- Turns a carriage's 46 mm lift into rotation by rolling along a fixed wooden rack.
- Datum: the pinion's shaft axis.
- The rack's pitch line is 20 mm from the axis. Tooth pitch 12.57 mm, flanks at 25°, thickness 6.03 mm on the pitch line. Teeth stand 3.8 mm above that line and gaps go 4.4 mm below it. The rack is 3 mm thick.
- Shaft: a beech dowel of 4.9 to 5 mm that must turn with the pinion.
- Torque: at most 75 N mm, limited by a slipping part further on.
- Slow, by hand, dry and indoors. It must not bind when the wood swells a little.
- 5,000 a year.

A 12.57 mm pitch is module 4, and a 20 mm pitch radius then gives ten teeth. Over 46 mm the pinion turns 132°.

At 75 N mm the teeth see under 4 N. Each is about 6 mm thick and 3 mm wide, so bending is about 1 MPa. That allows 3 mm plywood, routed, and avoids a mould.

The flanks follow an involute at 25°, to match the rack. The teeth are stubby, with round tips and round roots. That suits a cutter, leaves no thin points to chip, and stays clear of the rack's tips and gaps. Each tooth is thinned by 0.25 mm. With the rack's equal allowance the backlash is 0.5 mm, so slight swelling doesn't jam it.

The bore is 5.1 mm, a snug fit for gluing to the dowel, with a 0.3 mm chamfer to start it.

The model, in CadQuery:

```python
"""Pinion."""

from math import acos, cos, degrees, pi, radians, sin, tan
import cadquery as cq

PLY = 3  # calibrated sheet, sanded to 2.9 to 3.1
SNUG_HOLE = 5.1  # a dowel is located or glued
LEAD_IN = 0.3  # on dowel ends and the mouths of their holes
PRESSURE_ANGLE, BACKLASH = 25, 0.5
RACK_MODULE, PINION_TEETH = 4, 10


def polar(r, angle):
    return (r * cos(radians(angle)), r * sin(radians(angle)))


def involute_gear(module, teeth):
    """Stub involute teeth with round tips and roots; a tooth lies on +x."""
    pitch_r = module * teeth / 2
    base_r = pitch_r * cos(radians(PRESSURE_ANGLE))

    def unwound(r):
        return tan(acos(base_r / r)) - acos(base_r / r)

    def flank(r, way, middle):
        half = (pi * module - BACKLASH) / (4 * pitch_r) + unwound(pitch_r) - unwound(max(r, base_r))
        return polar(r, middle + way * degrees(half))

    root_r, tip_r = pitch_r - 0.68 * module, pitch_r + 0.68 * module
    outline = cq.Workplane("XY").moveTo(*flank(root_r, -1, 0))
    for k in range(teeth):
        middle, following = 360 * k / teeth, 360 * (k + 1) / teeth
        outline = (
            outline
            .threePointArc(flank(pitch_r, -1, middle), flank(tip_r, -1, middle))
            .tangentArcPoint(flank(tip_r, 1, middle), relative=False)
            .threePointArc(flank(pitch_r, 1, middle), flank(root_r, 1, middle))
            .tangentArcPoint(flank(root_r, -1, following), relative=False)
        )
    return outline.close()


module = RACK_MODULE
teeth = PINION_TEETH

wheel = (
    involute_gear(module, teeth)
    .extrude(PLY)
    .faces(">Z")
    .workplane(origin=(0, 0, 0))
    .cskHole(SNUG_HOLE, SNUG_HOLE + 2 * LEAD_IN, 90)
)

result = wheel
```
